- First gear of a robot's base drive, on a servo motor's shaft.
- Datum: the motor's flange face; distances run toward the shaft's end.
- Shaft: Ø19, 45 mm long, with a 6 mm parallel key and a shoulder at 3.5 mm.
- Mating wheel: 76 teeth, module 1.5, 20°, straight. Its axis is 75 mm away and its teeth lie from 35 to 51 mm.
- The motor goes in with the gear already on it, through a Ø44 hole.
- The next part beyond the gear begins at 60 mm.
- Torque 4.8 N·m lasting, 14.3 at peak, both ways; up to 3400 rpm.
- Runs in grease.
- 150 needed a year.

A 75 mm centre distance and 76 teeth of module 1.5 leave 24 teeth for the pinion. Its tip is Ø39, which passes the Ø44 hole.

At peak the teeth carry 14.3 / 0.018 = 795 N. Over the wheel's 16 mm that bends them with about 100 MPa, so wear decides: 16MnCr5, hobbed and case-hardened. The toothed part is 19 mm long and overlaps the wheel at both ends.

The wheel lies well out along the shaft, so a hub reaches back to the shoulder; the whole is 48 mm long. The hub is Ø31, just under the tooth roots at Ø32.25, so the hob can run out over it. Its keyway leaves about 3 mm of steel to the outside.

An M5 set screw in the hub, at right angles to the key, keeps the gear from creeping along the shaft. The tooth gaps are 0.06 mm wider than nominal, for backlash.

CAD program (CadQuery, mm):

```python
"""J1 pinion. z = 0 is its toothed end, 51.5 mm from the motor's flange face; z runs back toward the motor."""

import math
import cadquery as cq

LEAD_IN = 0.6
KEY = {14: (5, 2, 2.3), 19: (6, 2.5, 2.8)}  # DIN 6885 by shaft: width, height over the shaft, depth in the hub
SHAFT = 19
MODULE = 1.5
PINION_TEETH = 24
BACKLASH = 0.06


def polar(radius, angle):
    return radius * math.cos(math.radians(angle)), radius * math.sin(math.radians(angle))


def chamfered(points):
    """A turned section (radius, z, chamfer) with its chamfers drawn out."""
    out = []
    for k, (r, z, size) in enumerate(points):
        for other in (points[k - 1], points[(k + 1) % len(points)]):
            step = (cq.Vector(*other[:2]) - cq.Vector(r, z)).normalized() * size
            out.append((r + step.x, z + step.y))
    return out


def keyway(shaft, z0, z1):
    width, _, depth = KEY[shaft]
    return cq.Workplane("XY", origin=(0, 0, z0)).box(shaft / 2 + depth, width, z1 - z0, centered=(False, True, False))


def tooth_gaps(teeth, z0, z1):
    """The room between involute teeth, with a tooth on +x."""
    pitch_r, pressure = MODULE * teeth / 2, math.radians(20)
    base, root, tip = pitch_r * math.cos(pressure), pitch_r - 1.25 * MODULE, pitch_r + MODULE + 0.3

    def involute(r):
        a = math.acos(min(base / r, 1))
        return math.tan(a) - a

    def half_gap(r):
        return math.degrees((math.pi * MODULE / 2 + BACKLASH) / (2 * pitch_r) - involute(pitch_r) + involute(r))

    low = max(base, root + 0.45)
    radii = (low, (low + tip) / 2 - 0.2, tip)
    right, left = ([polar(r, s * half_gap(r)) for r in radii] for s in (-1, 1))
    floor = [polar(root, s * half_gap(low) * 0.55) for s in (1, -1)]
    room = (
        cq.Workplane("XY", origin=(0, 0, z0))
        .moveTo(*right[0])
        .threePointArc(right[1], right[2])
        .lineTo(*left[2])
        .threePointArc(left[1], left[0])
        .lineTo(*floor[0])
        .lineTo(*floor[1])
        .close()
        .extrude(z1 - z0)
    )
    return [room.rotate((0, 0, 0), (0, 0, 1), (k + 0.5) * 360 / teeth) for k in range(teeth)]


PINION_R, PINION_FACE, PINION_HUB, PINION_LENGTH, PINION_SCREW = MODULE * (PINION_TEETH + 2) / 2, 19, 15.5, 48, 36
PINION = [
    (SHAFT / 2, 0, 0.5),
    (PINION_R, 0, 0.5),
    (PINION_R, PINION_FACE, 0.5),
    (PINION_HUB, PINION_FACE, 0.5),
    (PINION_HUB, PINION_LENGTH, 0.5),
    (SHAFT / 2, PINION_LENGTH, LEAD_IN),
]

pinion = cq.Workplane("XZ").polyline(chamfered(PINION)).close().revolve(360, (0, 0, 0), (0, 1, 0))

# set screw, M5, through one wall into the bore
set_screw = cq.Workplane("XZ", origin=(0, PINION_HUB, PINION_SCREW)).circle(5 / 2).extrude(9)
pinion = pinion.cut(set_screw)

for gap in tooth_gaps(PINION_TEETH, 0, PINION_FACE):
    pinion = pinion.cut(gap)

result = pinion.cut(keyway(SHAFT, 0, PINION_LENGTH))
```
